If a butterfly valve's drive is taken off under pressure, the line must not push the stem out of the body. We need the piece that prevents this, 3,000 a year.

Heights are from the floor of a round pocket in the top of the body, 33 mm across and concentric with the stem. The stem is 15.9 mm thick and has a groove from -0.25 to +2.25 mm, 13 mm across its root. It turns by 90°, and up to 5° more at each end, while this piece stands still.

Two M3 threads in the pocket's floor lie 13 mm either side of the axis; their screw heads are 2.4 mm high. A centring ring lies over the pocket's edge at +5 mm, so nothing may reach that height. The piece is put on the stem first and goes into the pocket with it.

The stem seals on 16 mm, and the line can reach 16 bar. The place can get damp.

The line can push the stem up with 1.6 × π × 8² = 320 N. A flat plate reaching into the stem's groove holds that, and its shape needs only a laser cut. It is stainless 304 because of the damp, and tumbled so that no burr scores the stem.

A closed ring could not get into the groove, so the plate has a 13.4 mm slot, open to one side. It slides on sideways, with 0.2 mm of room each side of the groove's root. The slot's closed half alone covers about 29 mm² of the groove's shoulder: 320 / 29 = 11 MPa. The corners of its mouth are rounded to 1.5 mm.

At 2 mm thick it has 0.25 mm of play above and below in the groove. With the screw heads it stands 4.4 mm high, under the ring at 5 mm.

The outside is 32.7 mm, which drops into the pocket. The two 3.4 mm screw holes lie either side of the slot, so both arms are held down.

The model, in build123d:

```python
"""Retainer."""

from math import radians, tan
from build123d import *

CUT = Mode.SUBTRACT
RETAINER_D, RETAINER_T, RETAINER_SCREWS = 33, 2, [(13, 0), (-13, 0)]
GROOVE_D = 13


def outline(points, mode=Mode.ADD):
    """A polygon in the open sketch; a third number rounds that corner."""
    with BuildSketch() as shape:
        Polygon(*[p[:2] for p in points], align=None)
        for x, y, r in (p for p in points if len(p) == 3):
            fillet(shape.vertices().sort_by_distance((x, y, 0))[0], r)
    add(shape.sketch, mode=mode)


def turned(points, plane=Plane.XZ, mode=Mode.ADD, arc=360):
    """Revolves (radius, height) points about the plane's y axis."""
    with BuildSketch(plane) as section:
        outline(points)
    revolve(section.sketch, Axis(plane.origin, plane.y_dir), arc, mode=mode)


def turned_at(points, at, plane, mode):
    """The same turned feature at several places on a plane."""
    with BuildPart() as feature:
        turned(points)
    add([plane.location * Pos(*p) * feature.part for p in at], mode=mode)


def rod(d, start, end, at=((0, 0),), plane=Plane.XY, taper=0, mode=Mode.ADD):
    """Round bosses or holes along the plane's normal; they narrow from start to end."""
    tip = d / 2 - abs(end - start) * tan(radians(taper))
    turned_at([(0, start), (d / 2, start), (tip, end), (0, end)], at, plane, mode)


with BuildPart() as retainer:
    with BuildSketch() as plate:
        Circle(RETAINER_D / 2 - 0.15)
        with Locations((0, 15)):
            SlotCenterToCenter(30, GROOVE_D + 0.4, rotation=90, mode=CUT)
        fillet(plate.vertices().group_by(Axis.Y)[-1], 1.5)
    extrude(amount=RETAINER_T)
    rod(3.4, 0, RETAINER_T, RETAINER_SCREWS, mode=CUT)

result = retainer.part
```
